Background: a toy robot's left leg is a hollow pair of halves, and this half faces the body. The leg is pushed sideways on to the finished body, with its motor leads already in place.

Requirements, from the hip axis, with depths from the leg's middle plane towards the body:
- It meets the outer half on the middle plane, where two screw bosses stand 1.5 mm ahead and 33 mm below, and 24.8 mm behind and 34.5 mm below.
- Hip: a 5 mm peg with a collar whose face is at 7.2 mm depth. The body's side begins at 8 mm.
- Rod: 2 mm thick, 12 mm behind and 11.5 mm below, passing right through to the outer half. It drives the leg fore and aft and slides 2 mm up and down in it. Before assembly its end may stand 2 mm off its place.
- Leads: two, 0.9 mm thick, leave the body 11 mm behind the hip.
- Ankle, 46 mm below: a 5 mm pin from 15 to 18.6 mm depth.
- A link's head, 11 mm across, sits 25 mm behind and 3 mm below, and passes through.
- The shoe stands inside the leg's lower part, to 23 mm depth at most, with its top 38.5 mm below.
- Worst load: 47 N from the rod.
- 100,000 a year.

The body leaves only 8 mm beside the hip, so the shell flattens there to about 7 mm and fills out again below. It is injection moulded in ABS with 2 mm walls.

The rod runs in an upright slot, 2.4 by 8 mm, which gives it 3 mm of slide each way. Nobody can see the rod's end while the leg goes on, so a funnel opens 2 mm wider on every side towards the body and leads it in. The slot's true width lasts 2.4 mm. Its sides are flat, so the round rod bears there on a line, not on its full 2 mm: even spread over all 2.4 mm, 47 N starts at a peak of about 130 MPa, far over the 40 MPa or so at which ABS yields. It isn't spread so well, for the rod turns up to 3° with the stride and the slot's sides have 1° of draft. At 4° the rod beds in at one end of the slot's depth until some 90 MPa carries it, in a dent 1.03 mm long, 0.76 mm wide and 0.76²/(8 × 1) = 0.07 mm deep, which tapers out: 2/3 × 1.03 × 0.76 × 90 = 47 N. That adds little to the slot's 0.4 mm of play, but whether the dent grows needs a test.

The funnel's wall is 2 mm thick and spans the slot's 8 mm. The rod pushes at its free rim, so only about half of its 4.8 mm depth helps: 47 × 8/8 = 47 N mm gives 47/(2.4 × 2²/6) = 29 MPa, under ABS's yield. A 1.2 mm wall would reach 47/(2.4 × 1.2²/6) = 82 MPa, twice that yield. The slot's true width lasts 2.4 mm so that the funnel widens only beyond the link's side and its wall clears the swinging link by 0.6 mm.

The hip bore has a 45° mouth for the peg. A 5 mm hole passes the leads, and the upper rear corner is cut away for the link's head. The ankle pin turns in a 5.3 mm socket. Two screws sit in wells on this side, where the other leg hides them, and a step along the seam takes the outer half's lip.

The part in FreeCAD (millimetres):

```python
"""Left leg inner. x runs ahead from the body's seam, y up from the floor, z from the leg's middle plane towards the body; the hip axis is at x 12, y 82."""

import math
import FreeCAD as App
import Part
from FreeCAD import Vector


def pad(x, y, wide, high, r=0):
    return [(x + i * wide / 2, y + j * high / 2, r) for i, j in ((1, -1), (1, 1), (-1, 1), (-1, -1))]


WALL = 2.0
DRAFT, RIB_DRAFT = 1.0, 0.6
LEAN = math.tan(math.radians(2))  # of a sculpted wall at the parting
SINK, UNDER, FAR = 1.0, -0.5, 40  # a form is widest SINK under the parting; a room starts at UNDER; no shell is as deep as FAR
LIP_OUT = 1.25
LIP_HIGH = 1.0
LIP_PLAY = 0.1
RELIEF = 0.7  # height of raised panels
CLEAR_D = 2.6
LEAD_IN = 0.3
PILOT_DEEP = 14
WELL_D, WELL_FLOOR, TUBE_D = 5.0, 2.0, 7.4  # sunk screw heads
HIP = (12, 82)  # ahead of the body's seam, height
LEG_LONG = 46
ANKLE = (HIP[0], HIP[1] - LEG_LONG)
ROD_Z = 70.5  # height of the rod
PEG_BORE = 5.3
HIP_LEAD_IN = 0.6
WIRE_Z, WIRE_HOLE = 82, 5.0  # way of the motor leads
LEG = [(6, -37, 37, 26.7, 3.2), (16, -34, 35.5, 26.4, 3.2), (26, -29.5, 33, 25.3, 3.2), (36, -24.5, 29.5, 22.5, 2.9), (42, -21.7, 26.7, 19.7, 2.7), (47, -19.5, 24.2, 17.3, 2.4),
       (53, -17.2, 20, 14.3, 2.4), (55, -16.3, 18.6, 13.2, 2.4), (57.5, -16.8, 19.2, 13.9, 2.4), (63, -16.4, 19, 13.7, 2.4), (67.5, -15, 18.2, 12.2, 2.4), (69.5, -14.2, 17.4, 11.3, 2.4),
       (72, -15.3, 18.3, 12.5, 2.4), (77, -16.3, 19, 13.5, 2.4), (83, -13.5, 17, 11.5, 2.4), 89]
HIP_DEPTH, HIP_FLAT = 7, (55, 69)  # the inner half flattens between these heights to pass the pelvis
LEG_ARCH = [(-45, 37, 0), (-20, 36.2, 4), (-15, 9.5, 4), (9, 13, 4), (18, 36.5, 11), (45, 38.5, 0), (45, 0, 0), (-45, 0, 0)]
SHIN_PANEL = [(-15.5, 52.5, 1), (17.5, 52.5, 1), (21, 47, 1), (11, 40.5, 8), (4, 14.5, 8), (-13.5, 14, 8), (-16, 38, 10), (-17.3, 48, 4)]
ANKLE_DISC, DISC_D, DISC_TOP = (-4.5, 25), 18, 28
DISC_MARKS = (-30, -100)
HIP_EYE_D = 10.2
LEG_SCREWS = [(13.5, 49), (-12.8, 47.5)]
LINK_NOTCH = [(-6.7, 68.3, 3), (-6.7, 95, 0), (-25, 95, 0), (-25, 68.3, 0)]
ROD_SLOT, ROD_LAND, ROD_FUNNEL, FUNNEL_WALL = (2.4, 8), 2.4, 2, 2.0  # a funnel leads the rod to its slot at the leg's seam; it widens only beyond the link's side
TRUNNION_D = 5.0
TRUNNION_SEAT = 15


def running(steps):
    """The running sum of the steps, from 0."""
    run = [0]
    for step in steps:
        run.append(run[-1] + step)
    return run


def place(run, s):
    """How many values of the rising list run are no more than s."""
    return sum(1 for r in run if r <= s)


def spline(points, start, end):
    """The cubic spline through the points at parameters 0, 1, 2..., with the given derivatives at its ends."""
    second, last_but_one = points[0] + start / 3, points[-1] - end / 3
    right = [p * 12 for p in points[1:-1]]
    right[0] = right[0] - second * 3
    right[-1] = right[-1] - last_but_one * 3
    diagonal = [7.0] + [8.0] * (len(right) - 2) + [7.0]
    for i in range(1, len(right)):
        f = 2 / diagonal[i - 1]
        diagonal[i] -= 2 * f
        right[i] = right[i] - right[i - 1] * f
    inner = [right[-1] / diagonal[-1]]
    for i in range(len(right) - 2, -1, -1):
        inner.append((right[i] - inner[-1] * 2) / diagonal[i])
    poles = [points[0], second] + inner[::-1] + [last_but_one, points[-1]]
    curve = Part.BSplineCurve()
    curve.buildFromPolesMultsKnots(poles, [4] + [1] * (len(points) - 2) + [4], [float(k) for k in range(len(points))], False, 3)
    return curve


def section(y, a, b, depth, n):
    """Half a superellipse across a row: a to b wide, leaning in for draft from just under the parting."""
    mid, half, high = (a + b) / 2, (b - a) / 2, depth + SINK
    lean = min(LEAN * high, 0.3 * half)
    turns = [k * math.pi / 200 for k in range(201)]
    rise = [math.sin(t) ** (2 / n) if 0 < k < 200 else 0 for k, t in enumerate(turns)]
    fine = [Vector(mid + (half - lean * r) * math.copysign(abs(math.cos(t)) ** (2 / n), math.cos(t)), y, high * r - SINK) for t, r in zip(turns, rise)]
    run = running((q - p).Length for p, q in zip(fine, fine[1:]))
    points = [fine[0]]
    for k in range(1, 14):
        s = run[-1] * k / 14
        i = place(run, s) - 1
        points.append(fine[i] + (fine[i + 1] - fine[i]) * ((s - run[i]) / (run[i + 1] - run[i])))
    points.append(fine[-1])
    start, end = [Vector(-lean, 0, way * high).normalize() * (run[-1] / 14) for way in (1, -1)]
    arch = spline(points, start, end).toShape()
    return Part.Wire([arch, Part.LineSegment(points[-1], points[0]).toShape()])


def even(rows, count):
    """Rows at even steps, on curves that pass through the given ones and never overshoot them."""
    steps = [math.hypot(b[0] - a[0], max(abs(v - u) for u, v in zip(a[1:4], b[1:4]))) for a, b in zip(rows, rows[1:])]
    rates = [[(v - u) / h for u, v in zip(a, b)] for a, b, h in zip(rows, rows[1:], steps)]
    slopes = [rates[0], *([2 * p * q / (p + q) if p * q > 0 else 0 for p, q in zip(a, b)] for a, b in zip(rates, rates[1:])), rates[-1]]
    run, out = running(steps), []
    for i in range(count):
        s = i * run[-1] / (count - 1)
        k = min(place(run, s), len(steps)) - 1
        t, h = (s - run[k]) / steps[k], steps[k]
        out.append([(1 + 2 * t) * (1 - t) ** 2 * a + t * (1 - t) ** 2 * h * p + t * t * (3 - 2 * t) * b + t * t * (t - 1) * h * q
                    for a, b, p, q in zip(rows[k], rows[k + 1], slopes[k], slopes[k + 1])])
    return out


def laid(rows, wall):
    """The rows (x, a, b, depth, n) of a form, moved in by wall. A bare number at either end is the tip of a rounded end."""
    def tip(x, row):
        mid, half = (row[1] + row[2]) / 2, (row[2] - row[1]) / 2
        return [(x + (row[0] - x) * f ** 2.2, mid - f * half, mid + f * half, f * (row[3] + SINK) - SINK, row[4]) for f in (0.15, 0.3, 0.5, 0.75)]
    shut = [not isinstance(r, tuple) for r in (rows[0], rows[-1])]
    given = [r for r in rows if isinstance(r, tuple)]
    given = (tip(rows[0], given[0]) if shut[0] else []) + given + (tip(rows[-1], given[-1])[::-1] if shut[1] else [])
    if not wall:
        return given
    fine, way, out = even(given, 600), math.copysign(1, wall), []
    first, last = fine[0][0] + wall * shut[0], fine[-1][0] - wall * shut[1]
    for k in range(41):
        x = first + (last - first) * (0.001 + 0.998 * (1 - math.cos(math.pi * k / 40)) / 2)
        near = [(r, math.sqrt(wall ** 2 - (r[0] - x) ** 2)) for r in fine if abs(r[0] - x) < abs(wall)]
        a, b, depth = [side * way * min(side * way * r[i] - d for r, d in near) for i, side in ((1, -1), (2, 1), (3, 1))]
        if b - a > 1 and depth + SINK > 0.5:
            out.append((x, a, b, depth, near[len(near) // 2][0][4]))
    return out


def form(rows, wall=0, count=26):
    """The smooth half body through the rows, upright along y. With a wall, the room inside it; with a negative one, the level of a raised panel."""
    whole = Part.makeLoft([section(*r) for r in even(laid(rows, wall), count)], True, False, False, 8)
    return whole.common(Part.makeBox(200, 200, 100, Vector(-100, -50, UNDER if wall > 0 else 0)))


def outline(corners, grow, z):
    """A closed outline through corners (x, y, radius), moved outward by grow."""
    points = [Vector(c[0], c[1], z) for c in corners]
    hand = math.copysign(1, sum(p.x * q.y - q.x * p.y for p, q in zip(points, points[1:] + points[:1])))
    bends = []
    for k, p in enumerate(points):
        a, b = (p - points[k - 1]).normalize(), (points[(k + 1) % len(points)] - p).normalize()
        turn = math.atan2(a.cross(b).z, a.dot(b))
        out = Vector(a.y + b.y, -a.x - b.x, 0).normalize() * hand
        p, convex = p + out * (grow / math.cos(turn / 2)), math.copysign(1, turn * hand)
        r = max(corners[k][2] + grow * convex, 0.1) if corners[k][2] else 0
        leg = r * abs(math.tan(turn / 2))
        bends.append((p - a * leg, p - out * (convex * r * (1 / math.cos(turn / 2) - 1)), p + b * leg, r))
    edges = []
    for (start, middle, end, r), after in zip(bends, bends[1:] + bends[:1]):
        if r:
            edges.append(Part.Arc(start, middle, end).toShape())
        edges.append(Part.LineSegment(end, after[0]).toShape())
    return Part.Wire(edges)


def prism(corners, z0, z1=FAR, draft=DRAFT):
    """The outline at z0, drawn to z1. It narrows on its way by the draft, or widens if that is negative."""
    return Part.makeLoft([outline(corners, 0, z0), outline(corners, -abs(z1 - z0) * math.tan(math.radians(draft)), z1)], True, True)


def turned(profile, x, y):
    """A solid of revolution from points (radius, height)."""
    points = [Vector(r, 0, z) for r, z in profile]
    face = Part.Face(Part.makePolygon(points + points[:1]))
    return face.revolve(Vector(0, 0, 0), Vector(0, 0, 1), 360).translated(Vector(x, y, 0))


def peg(x, y, d, z0, z1=FAR, draft=DRAFT):
    """A round of diameter d at z0, drafted toward z1 like a prism."""
    return turned([(0, z0), (d / 2, z0), (d / 2 - abs(z1 - z0) * math.tan(math.radians(draft)), z1), (0, z1)], x, y)


def pilot(bore, z0, deep):
    """(radius, height) of a cored hole from its mouth to its end: it has its size a little way in."""
    way, slope = math.copysign(1, deep), math.tan(math.radians(RIB_DRAFT))
    return [(bore / 2 + LEAD_IN, z0), (bore / 2 + 3 * slope, z0 + way * LEAD_IN), (bore / 2 + (3 + LEAD_IN - abs(deep)) * slope, z0 + deep), (0, z0 + deep)]


def boss(x, y, z0, d, bore, deep=PILOT_DEEP):
    """A boss with its pilot hole and lead-in; the hole ends on the wall if that comes first."""
    root = d / 2 + (FAR - z0) * math.tan(math.radians(RIB_DRAFT))
    return turned([*pilot(bore, z0, deep)[::-1], (d / 2, z0), (root, FAR), (0, FAR)], x, y)


def well(x, y, floor=WELL_FLOOR):
    """The counterbore that sinks a screw's head."""
    return peg(x, y, WELL_D, floor, FAR, -RIB_DRAFT)


def tube(x, y, z0=0):
    """The wall round a well."""
    return peg(x, y, TUBE_D, z0, FAR, -RIB_DRAFT)


def screw_hole(x, y, floor=WELL_FLOOR):
    return peg(x, y, CLEAR_D, UNDER / 2, floor + 0.5, 0)


def rebate(room, gaps):
    """The step that takes the other half's lip."""
    bottom = min(room.Faces, key=lambda f: f.CenterOfMass.z)
    face = Part.Face(bottom.OuterWire).translated(Vector(0, 0, UNDER / 2 - UNDER))
    band = face.extrude(Vector(0, 0, LIP_HIGH + LIP_PLAY - UNDER / 2))
    return band.cut([Part.Face(outline(g, -0.4, -1)).extrude(Vector(0, 0, 4)) for g in gaps]).Solids


def leg(wall):
    def share(z):
        return min(max((z - HIP_FLAT[0]) / (HIP_FLAT[1] - HIP_FLAT[0]), 0), 1) ** 1.5
    rows = [(*r[:3], r[3] + (HIP_DEPTH - 0.2 - r[3]) * share(r[0]), r[4] + 1.2 * share(r[0])) for r in LEG[:-1]] + LEG[-1:]
    return form(rows, wall, count=48)


LEG_GAPS = [pad(0, 20, 90, 40), pad(-15, 82, 21, 31), pad(*HIP, 14, 15), pad(-15, LEG_SCREWS[1][1], 12, 11), pad(17, LEG_SCREWS[0][1], 12, 11)]


def rod_funnel(grow=0, z0=-1):
    slot, slope = pad(0, ROD_Z, *ROD_SLOT, 0.5), math.tan(math.radians(DRAFT))
    levels = [(z0, z0 * slope), (ROD_LAND, ROD_LAND * slope), (HIP_DEPTH, ROD_FUNNEL), (2 * HIP_DEPTH, ROD_FUNNEL + HIP_DEPTH * slope)]
    return Part.makeLoft([outline(slot, grow + wider, z) for z, wider in levels], True, True)


def leg_outside():
    x, y = ANKLE_DISC
    skin = leg(0)
    skin = skin.fuse(leg(-RELIEF).common(prism(SHIN_PANEL, 2)))
    skin = skin.fuse(turned([(0, 21), (DISC_D / 2 + 1.8, 21), (DISC_D / 2 + 1.4, DISC_TOP - 1.4), (DISC_D / 2, DISC_TOP - 1.1), (DISC_D / 2 - 0.6, DISC_TOP - 0.2), (0, DISC_TOP)], x, y))
    mark = prism(pad(4, 0, 9, 1.1), DISC_TOP - 0.6, DISC_TOP + 1, -5)
    skin = skin.cut([mark.rotated(Vector(0, 0, 0), Vector(0, 0, 1), turn).translated(Vector(x, y + 1.5, 0)) for turn in DISC_MARKS])
    skin = skin.fuse(peg(*HIP, HIP_EYE_D, 0, HIP_DEPTH))
    skin = skin.cut([well(u, v) for u, v in LEG_SCREWS])
    skin = skin.cut(rod_funnel())
    return skin.cut(peg(*HIP, PEG_BORE - 0.2, HIP_DEPTH - HIP_LEAD_IN - 0.1, HIP_DEPTH + 0.5, -45))


def leg_inside():
    room = leg(WALL)
    room = room.fuse(peg(*ANKLE_DISC, DISC_D - 1, 15, DISC_TOP - WALL - 0.4))
    room = room.fuse(rebate(leg(LIP_OUT - LIP_PLAY), LEG_GAPS))
    room = room.cut(peg(*HIP, HIP_EYE_D - 0.3, 0, FAR, -RIB_DRAFT))
    room = room.cut(boss(*ANKLE, TRUNNION_SEAT + 0.3, TRUNNION_D + 3.4, TRUNNION_D + 0.3))  # ankle socket
    room = room.cut([tube(x, y) for x, y in LEG_SCREWS])
    room = room.fuse(peg(*HIP, PEG_BORE + 0.15, UNDER, HIP_DEPTH - LEAD_IN, RIB_DRAFT))
    room = room.fuse(prism(LEG_ARCH, UNDER, 32))
    room = room.fuse(prism(LINK_NOTCH, UNDER, 12))
    room = room.fuse([screw_hole(x, y) for x, y in LEG_SCREWS])
    room = room.cut(rod_funnel(FUNNEL_WALL, 0))
    return room.fuse(peg(1, WIRE_Z, WIRE_HOLE, 1, 9))


def make_left_leg_inner():
    return leg_outside().cut(leg_inside()).removeSplitter()


result = make_left_leg_inner()
Part.show(result)
```
